Along each long side of a 620 kg AGV runs a rub strip that meets walls and stations before the painted covers do, with up to 1.2 kN. It hangs under a 5 mm steel floor plate whose underside is 79 mm above the floor and whose edge lies 9.5 mm inside the covers' line. M5 threads sit 34 mm inside that line, at the middle and at ±225 and ±450 mm. Separate corner pieces begin at ±515 mm. Two M12 lifting eyes on each side, 229 mm above the floor, reach 8 mm outside the covers' line. Laser scanners look out above a height of 84 mm, so nothing may rise past it, and the floor's edges call for at least 25 mm of clearance below. The strip may stand out by up to 10 mm, and 120 a year are needed.

A strip of constant section over a metre long suits extrusion. The die is small, and each length is sawn, drilled and slotted in a jig. HDPE is tough, slides along a wall and is coloured through, so scuffs don't show.

The section is hollow with 4 mm walls, so it gives a little. It stands about 5 mm outside the covers' line, and its underside is 37 mm above the floor. The lifting eyes reach 3 mm further and would meet a flat wall first. They also hold the lower side panels, so after each lift, before the vehicle drives, M12 x 20 button-head screws must take their place. A lip in front rises to 84 mm and hides the plate's edge without entering the scanners' view.

The screws go in from below. The upper wall has a round 7.3 mm hole in the middle and four slots of the same width for steel sleeves, so the screws clamp metal and the plastic can't creep loose. Under each head a 10 mm washer reaches across the slot and carries the strip. The lower wall has 13 mm holes for the heads, the washers and the key.

It is 1,026 mm long, with 2 mm free at each end. HDPE grows about 0.15 mm per metre and kelvin. In round holes the outer sleeves' 0.15 mm of play would be used up after some 2 K of warming, and then the screws would have to hold the strip. They couldn't: 20 K of warming would push on an outer sleeve with about 1.5 kN, which is over 50 MPa on its 7 x 4 mm of plastic, and HDPE yields at about 25 MPa. So the outer four holes in the upper wall are lengthwise slots, 7.3 mm wide and 10.3 mm long. They give the 7 mm sleeves 1.65 mm of play each way, and in 20 K the strip moves 1.35 mm at the outermost screws. Its ends move 1.5 mm, within their 2 mm. The middle hole is round and keeps the strip in its place.

The model, in build123d:

```python
"""Side bumper."""

import math
from build123d import *

HALF_Y = 635
CORNER_R = 120
CORNER_Y = HALF_Y - CORNER_R
SLOT_LOW = 84
BUMPER = [(9, SLOT_LOW), (-3, SLOT_LOW, 8), (-6, 68, 14), (25, 37, 8), (46, 37, 2), (46, SLOT_LOW - 5, 2), (9, SLOT_LOW - 5)]
BUMPER_WALL, BUMPER_SCREW_IN = 4, 34
BUMPER_SLIDE, BUMPER_GAP = 3, 2  # for heat growth: what a slot is longer than wide, and what is free at each end
FLOOR_T = 5
SLEEVES = {5: 7, 6: 8.2, 8: 10.5, 10: 16}
UP = (0, 0, 1)
DOWN = (0, 0, -1)
EAST = (1, 0, 0)
NORTH = (0, 1, 0)
CUT = Mode.SUBTRACT
BASED = (Align.CENTER, Align.CENTER, Align.MIN)


def facing(point, way):
    """A place at the point, with its z along the way."""
    return Location(Plane(Vector(point), x_dir=EAST if abs(way[2]) > 0.99 else Vector(UP).cross(Vector(way)), z_dir=way))


def figure(points):
    """A sketch through (u, v) or (u, v, corner radius)."""
    with BuildSketch() as sketch:
        turn = sum(a[0] * b[1] - a[1] * b[0] for a, b in zip(points, [*points[1:], points[0]]))
        Polygon(*[p[:2] for p in points[::1 if turn > 0 else -1]], align=None)
        for u, v, *radius in points:
            if radius and radius[0] > 0:
                fillet(sketch.vertices().sort_by_distance((u, v, 0))[0], radius[0])
    return sketch.sketch


def beside(points, by, closed=False):
    """The line through the points, moved to its right; corner radii follow."""
    moved, count = [], len(points)
    for k, point in enumerate(points):
        here = Vector(point[:2])
        ways = [(here - Vector(points[k - 1][:2])).normalized()] if k or closed else []
        ways += [(Vector(points[(k + 1) % count][:2]) - here).normalized()] if k < count - 1 or closed else []
        a, b = (Vector(w.Y, -w.X) for w in (ways[0], ways[-1]))
        spot = here + (a + b) * (by / (1 + a.dot(b)))
        radius = max(point[2] + math.copysign(1, ways[0].cross(ways[-1]).Z) * by, 0.5) if len(point) > 2 else 0
        moved.append((spot.X, spot.Y, radius))
    return moved


def prism(sketch, axis, start, end, mode=Mode.ADD):
    """Extrudes a sketch along "x" (drawn in y, z), "y" (drawn in x, z) or "z"."""
    plane = {"x": Plane.YZ.offset(start), "y": Plane.XZ.offset(-start), "z": Plane.XY.offset(start)}[axis]
    sketch = figure(sketch) if isinstance(sketch, list) else sketch
    return extrude(plane * sketch, amount=end - start, dir={"x": EAST, "y": NORTH, "z": UP}[axis], mode=mode)


def rods(points, d, length, way=UP, mode=Mode.ADD):
    with Locations(*[facing(p, way) for p in points]):
        Cylinder(d / 2, length, align=BASED, mode=mode)


def holes(points, d, depth, way=DOWN):
    rods(points, d, depth, way, CUT)


BUMPER_ROOM = beside([(5, SLOT_LOW - 1), *BUMPER[1:6], (5, SLOT_LOW - 5)], -BUMPER_WALL)[1:]
BUMPER_ROOM = [(5, SLOT_LOW - BUMPER_WALL, 0.5), (BUMPER_ROOM[0][0], SLOT_LOW - BUMPER_WALL, 3), *BUMPER_ROOM[1:]]
SIDE_BUMPER_Y = (-450, -225, 0, 225, 450)


def bumper_section():
    return figure(BUMPER) - figure(BUMPER_ROOM)


def bumper_holes(spots):
    """The middle hole is round and keeps the strip in its place; the others are slots, so that it can grow."""
    wide, low = SLEEVES[5] + 0.3, spots[0][2]
    holes([spot for spot in spots if spot[0] == 0], wide, BUMPER_WALL, UP)
    with BuildSketch() as slots:
        with Locations(*[(x, y) for x, y, _ in spots if x != 0]):
            SlotOverall(wide + BUMPER_SLIDE, wide)
    prism(slots.sketch, "z", low, low + BUMPER_WALL, CUT)
    holes([(x, y, BUMPER[3][1]) for x, y, _ in spots], 13, 2 * BUMPER_WALL, UP)


half = CORNER_Y
screws = SIDE_BUMPER_Y

with BuildPart() as part:
    prism(bumper_section(), "x", -half + BUMPER_GAP, half - BUMPER_GAP)
    bumper_holes([(x, BUMPER_SCREW_IN, SLOT_LOW - FLOOR_T - BUMPER_WALL) for x in screws])

result = part.part
```
